Design the cross beam under a plug-pushing robot arm, one a year. It rests on two legs, each 19 mm thick and 38 mm deep, with centres 66.5 mm either side of the beam's middle and two 6 mm dowels each, 8 mm before and behind the centre line; from the legs' tops to the beam's top is 19 mm. Above it, on a 3 mm plate held at x = ±55 mm, stand two arm brackets with screws at x = 29.5 and −37.5 mm, y = −11 and 5 mm, and a stop bar with screws at x = 0, y = ±8 mm. A range sensor hangs on the wall-side face (+y), at mid-height, by screws at x = −53.5 and −16.5 mm. Docking pulls with 100 to 150 N on the hardest-loaded screws of brackets and bar.

Everything on this beam is held by screws, so it should be something that takes screws anywhere without tapping. Pine does, and a 19 × 38 mm section matches the legs. Cut to 152 mm, its ends are flush with their outer faces.

The screws' pull decides the holes. From the top, pilots go 17 mm deep and leave 2 mm of wood below: 2 mm across for the brackets and plate, 2.4 mm for the thicker screws of the stop bar.

From below, four 6 mm holes, 13 mm deep, take the dowels, so no fastener shows. The sensor's two 2 mm pilots enter the side 14 mm deep and end 4 mm short of the nearest plate screw's pilot. The beam is sawn, drilled and painted.

The part in FreeCAD (millimetres):

```python
"""Beam."""

import FreeCAD as App
import Part
from FreeCAD import Vector

SIDES = (-1, 1)
WOOD3_PILOT = 2.0
WOOD35_PILOT = 2.4
SERVO_FLANGE_T = 2.5
BLOCK_L = 152
BLOCK_W = 38
BLOCK_T = 19
BLOCK_Y = 73
LEG_X = (BLOCK_L - BLOCK_T) / 2
LEG_HOLE_Y, DOWEL_D, DOWEL_L = 8, 6, 25
ACRYLIC_T = 3
PLATE_SCREW_X = 55
SWING_Y = 70
SWING_SERVO_X, PUSH_SERVO_X = 14, -20
LEFT_CHEEK_X = PUSH_SERVO_X - SERVO_FLANGE_T - ACRYLIC_T  # its outer face
PIVOT_FLOAT = 1
REST_SCREW_Y = 8
REST_SCREWS = [(0, j * REST_SCREW_Y) for j in SIDES]
BRACKET_SCREW_Y = 8
PIVOT_T = 3
SERVO_FOOT_SCREW = 13
PIVOT_FOOT_SCREW = 19
SERVO_BRACKET_X = SWING_SERVO_X + SERVO_FLANGE_T
PIVOT_BRACKET_X = LEFT_CHEEK_X + ACRYLIC_T + PIVOT_FLOAT + PIVOT_T
BRACKET_SCREWS = [(x, SWING_Y - BLOCK_Y + j * BRACKET_SCREW_Y) for x in (SERVO_BRACKET_X + SERVO_FOOT_SCREW, PIVOT_BRACKET_X - PIVOT_FOOT_SCREW) for j in SIDES]
RANGER_HOLES = 37
PAD_X = -35


LEG_SCREWS = [(i * LEG_X, BLOCK_Y + j * LEG_HOLE_Y) for i in SIDES for j in SIDES]


def bore(at, along, d, depth):
    """A drilled hole, entering at a point."""
    return Part.makeCylinder(d / 2, depth, Vector(*at), Vector(*along))


BEAM_HOLES = [*[dict(at=(x, y - BLOCK_Y, 0), along=(0, 0, 1), d=DOWEL_D, depth=DOWEL_L / 2 + 0.5) for x, y in LEG_SCREWS],
              *[dict(at=(x, y, BLOCK_T), along=(0, 0, -1), d=WOOD3_PILOT, depth=17) for x, y in [*BRACKET_SCREWS, *[(i * PLATE_SCREW_X, 0) for i in SIDES]]],
              *[dict(at=(x, y, BLOCK_T), along=(0, 0, -1), d=WOOD35_PILOT, depth=17) for x, y in REST_SCREWS],
              *[dict(at=(PAD_X + i * RANGER_HOLES / 2, BLOCK_W / 2, BLOCK_T / 2), along=(0, -1, 0), d=WOOD3_PILOT, depth=14) for i in SIDES]]

beam = Part.makeBox(BLOCK_L, BLOCK_W, BLOCK_T, Vector(-BLOCK_L / 2, -BLOCK_W / 2, 0))
for hole in BEAM_HOLES:
    beam = beam.cut(bore(**hole))

result = beam
Part.show(result)
```
